Hold a 0.56 kg battery pack in its box so that it can be swapped with one screwdriver. Two of these parts do it, 600 a year.

Datum: the inside of the box's floor, z toward the lid, y up as the box hangs. The pack is centred and measures 79 (x) × 72 (y) × 58 (z). Its weight therefore acts along y, and nothing in the box supports it from below. Bosses with M3 threads stand 9 above the floor at y = ±48, one pair at x = −20 and one at +20; screws are 6 long. A foam pad, 1 mm thick when squeezed, lies between pack and strap. The box's rim is at z = 62, its end walls are at y = ±70, and its side walls, which keep the pack in place along x, at x = ±42. Dry inside, but the monitor gets carried and knocked.

A hat-shaped strip holds the pack both ways: its top presses on the foam, and its legs carry the weight. The legs are 72.8 apart inside, 0.4 clear of the pack on each side. The two lower ones share 0.56 × 9.81 = 5.5 N.

The strip is 12 wide and 1.5 thick, laser cut from 5052-H32 and bent four times at a 1.5 inner radius, which this sheet takes without cracking. It is tumbled before bending, so that no burr cuts into the pack's wrap or a hand. It stays bare, as the box is dry.

From the feet on the bosses to the underside of the top it rises 50: pack 58, plus foam 1, less boss 9. Its top then lies 1.5 below the rim. The feet reach to y = ±53, with 4 mm holes at ±48 that allow for the bends' spread. The screws keep 4.5 mm in the boss.

The part in CadQuery (millimetres):

```python
"""Battery strap. z = 0 is the outside of the box's back, FLOOR below the brief's datum; x = 0 is the strap's own middle, which goes to x = -20 or +20 in the box."""

import cadquery as cq

FLOOR = 4
BOSS_X = 20
BOSS_Y = 48
BOSS_Z = 13
BOSSES = [(x, y) for x in (-BOSS_X, BOSS_X) for y in (-BOSS_Y, BOSS_Y)]
BATTERY = (79, 72, 58)
PAD_FITTED = 1
STRAP_Z = FLOOR + BATTERY[2] + PAD_FITTED
STRAP_T, STRAP_W, STRAP_R, STRAP_HALF, STRAP_END = 1.5, 12, 1.5, BATTERY[1] / 2 + 0.4, 53

half, top, foot = STRAP_HALF + STRAP_T, STRAP_Z + STRAP_T, BOSS_Z + STRAP_T
hat = [
    (-STRAP_END, BOSS_Z),
    (-STRAP_HALF, BOSS_Z),
    (-STRAP_HALF, STRAP_Z),
    (STRAP_HALF, STRAP_Z),
    (STRAP_HALF, BOSS_Z),
    (STRAP_END, BOSS_Z),
    (STRAP_END, foot),
    (half, foot),
    (half, top),
    (-half, top),
    (-half, foot),
    (-STRAP_END, foot),
]
holes = (
    cq.Workplane("XY", origin=(0, 0, BOSS_Z))
    .pushPoints([(0, y) for _, y in BOSSES[:2]])
    .circle(2)
    .extrude(STRAP_T)
)
strap = (
    cq.Workplane("YZ")
    .polyline(hat)
    .close()
    .extrude(STRAP_W / 2, both=True)
    # inside of the four bends, then the outside
    .edges("|X exc (<Y or >Y or <Z or >Z)")
    .fillet(STRAP_R)
    .edges("(|X and (<Z or >Z)) exc (<Y or >Y)")
    .fillet(STRAP_R + STRAP_T)
    .cut(holes)
)

result = strap
```
